A robot's leg twists on a hydraulic rotary unit, and the leg's bending must go into the unit's housing without passing its torque sensor. This part links the sensor's rim to two needle thrust cages, 35 × 52 × 2 mm, on a 35 mm nose. From the lower cage's upper face: the sensor's underside is at 11.5 mm and its outer face at 19.5 mm. The rim is threaded M55 × 1, and a lead leaves through a notch 1.5 mm deep in its outer face. The upper cage and a nut 5 mm high and 52 mm wide must fit under the sensor. Bending reaches about 440 N m. Keep within 63 mm across. Two are needed.

Both cages need a hardened race, and the sensor needs a thread. I make them one turned piece: a flange between the cages and a skirt that rises round the nut to the rim.

The flange is 4 mm thick, which leaves 0.5 mm between nut and sensor. At 440 N m the most loaded needles press with about 296 N per mm of circumference, 4.5 mm inside the skirt. That bends the flange to roughly 490 MPa; at 3 mm it would be near 880. So I use 16MnCr5, with the flange case-hardened and ground on both faces. The thread stays soft, because a hard, thin thread would chip.

The outside is 60.5 mm, the skirt about 4 mm thick, and the bore clears the nose by 0.5 mm. The skirt takes over the flange's bending: with an outside of 58.5 mm it would be 3.05 mm thick, and by the same sum come to roughly 860 MPa, while the soft steel yields at about 600. At 4 mm it bends to about 490 MPa. The ring turns close beside the unit's 4 mm oil hoses, whose middles must stay more than 32.25 mm from the axis; at the thigh their path comes to about 31.7 mm. I ask the hoses' designer to lead them past both rings at least 32.8 mm out, which leaves 0.5 mm. The top stops 1.5 mm below the sensor's face, so the lead can pass. Two 3 mm holes take a hook spanner and let grease in.

The part in build123d (millimetres):

```python
"""Leg bearing ring. Its flange is the race of both thrust cages. A hook spanner screws it onto the torque cell's rim; the spanner's holes also let grease in.
z = 0 is the rotary unit's mounting face; the lower cage's upper face lies at z = 51.5, and the sensor above it."""

import math
from types import SimpleNamespace as Sizes
from build123d import *

LEAD_IN = 0.4
ARM_VANE = Sizes(name="Arm", bore=38, hub=19, root=4.2, shaft=15, seat=21, chamber=20, flange=4, square=46, corner=28.2, pad=25, screw=4, screws=33, screw_l=40, grip=32.2, thrust=22,
                 wall=7, nose=25, cage=42, washer=1, race=3, nut=4, ring=48, drive=12, travel=(-122, 106),
                 cell=45, cell_t=6.5, cell_screws=(17, 32), spoke=(4.7, 1.2), boss=7.6, pilot=(22, 4), spindle_t=8, stop_r=12, lining=(39, 31))
LEG_VANE = Sizes(name="Leg", bore=42, hub=24, root=5.2, shaft=20, seat=26, chamber=24, flange=5, square=52, corner=31.7, pad=27, screw=5, screws=37, screw_l=50, grip=40.5, thrust=27,
                 wall=11.5, nose=35, cage=52, washer=3.5, race=4, nut=5, ring=60.5, drive=16, travel=(-60, 60),
                 cell=55, cell_t=8, cell_screws=(20, 38), spoke=(4.3, 1.2), boss=9, pilot=(27, 4), spindle_t=10, stop_r=14.5, lining=(43, 36))  # spoke: its width at the hub and at the rim
VANE_SPIGOT = 5.5
VANE_WALL = 17
NEEDLE_L = 12
END_PLAY = 0.03
CAGE_T = 2
FINE_PITCH = 1
RUN_OUT = 1.5
SPANNER_PIN = 3
CELL_RIM = 0.5
CELL_LEAD = Sizes(angle=-28, wide=2.8, deep=1.5)  # the notch in which the gauges' lead is cemented
for v in (ARM_VANE, LEG_VANE):
    v.end_play, v.vane_r = END_PLAY, v.bore / 2 - 0.03
    v.floor = v.flange + VANE_SPIGOT + v.chamber
    v.shelf = v.floor + v.wall
    v.needles = v.floor + VANE_WALL - NEEDLE_L
    v.races = (v.shelf + v.washer + CAGE_T, v.shelf + v.washer + CAGE_T + v.race)
    v.front = v.races[1] + CAGE_T + v.nut
    v.face = v.front + 0.5 + v.cell_t
    v.tip = v.face + v.pilot[1] - 0.3
    v.back = v.flange + VANE_SPIGOT - VANE_WALL
    v.swivel_front = v.face - v.spindle_t - 1
    v.window = (v.pilot[0] / 2 + 0.3, math.ceil(math.hypot(*v.cell_screws) / 2 + CELL_RIM))
ADD = Mode.ADD
CUT = Mode.SUBTRACT
Y = Vector(0, 1, 0)


def frame(at, z, x=None):
    return Plane(origin=at, x_dir=x, z_dir=z).location


def joined(arcs):
    """The face inside a ring of arcs (start, middle, end) and the lines between them; a sharp corner has no middle."""
    edges = []
    for (a, m, b), (following, _, _) in zip(arcs, arcs[1:] + arcs[:1]):
        if m is not None:
            edges.append(Edge.make_three_point_arc(a, m, b))
        if (following - b).length > 1e-6:
            edges.append(Edge.make_line(b, following))
    return Face(Wire(edges))


def outline(*corners):
    """A polygon of corners (u, v), or (u, v, radius) where it is rounded."""
    points, arcs = [Vector(c[0], c[1]) for c in corners], []
    for k, (p, corner) in enumerate(zip(points, corners)):
        r = corner[2] if len(corner) > 2 else 0
        a, b = (points[k - 1] - p).normalized(), (points[(k + 1) % len(points)] - p).normalized()
        half = math.radians(a.get_angle(b)) / 2
        arcs.append((p + a * (r / math.tan(half)), p + (a + b).normalized() * (r / math.sin(half) - r), p + b * (r / math.tan(half))) if r else (p, None, p))
    return joined(arcs)


def turned(profile, mode=ADD):
    """Revolves a profile of corners (radius, z) about z."""
    revolve(Plane.XZ * outline(*profile), Axis.Z, mode=mode)


def bore(places, *steps, lead=0.0, far=0.0):
    """Stepped holes down from each place. A step is (diameter, depth)."""
    corners, top = [(0, 0)], 0
    for d, depth, *_ in steps:
        corners += [(d / 2, -top), (d / 2, -depth)]
        top = depth
    if lead:
        corners[1:2] = [(corners[1][0] + lead, 0), (corners[1][0], -lead)]
    if far:
        corners[-1:] = [(corners[-1][0], far - top), (corners[-1][0] + far, -top)]
    cutter = Solid.revolve(Plane.XZ * outline(*corners, (0, -top)), 360, Axis.Z)
    add([place * cutter for place in places], mode=CUT)


v = LEG_VANE

(lo, hi), r, inside, skirt = v.races, v.ring / 2, v.nose / 2 + 0.5, v.cage / 2 + 0.2
seat, top, core = v.face - v.cell_t, v.face - CELL_LEAD.deep, (v.cell - FINE_PITCH) / 2
with BuildPart() as part:
    turned([(inside, lo), (r - LEAD_IN, lo), (r, lo + LEAD_IN), (r, top), (v.cell / 2, top), (v.cell / 2, seat + RUN_OUT), (core, seat + RUN_OUT), (core, seat), (skirt, seat), (skirt, hi), (inside, hi)])
    bore([frame((0, side * r, (hi + seat) / 2), Y * side) for side in (-1, 1)], (SPANNER_PIN, r - skirt + 0.2))

result = part.part
```
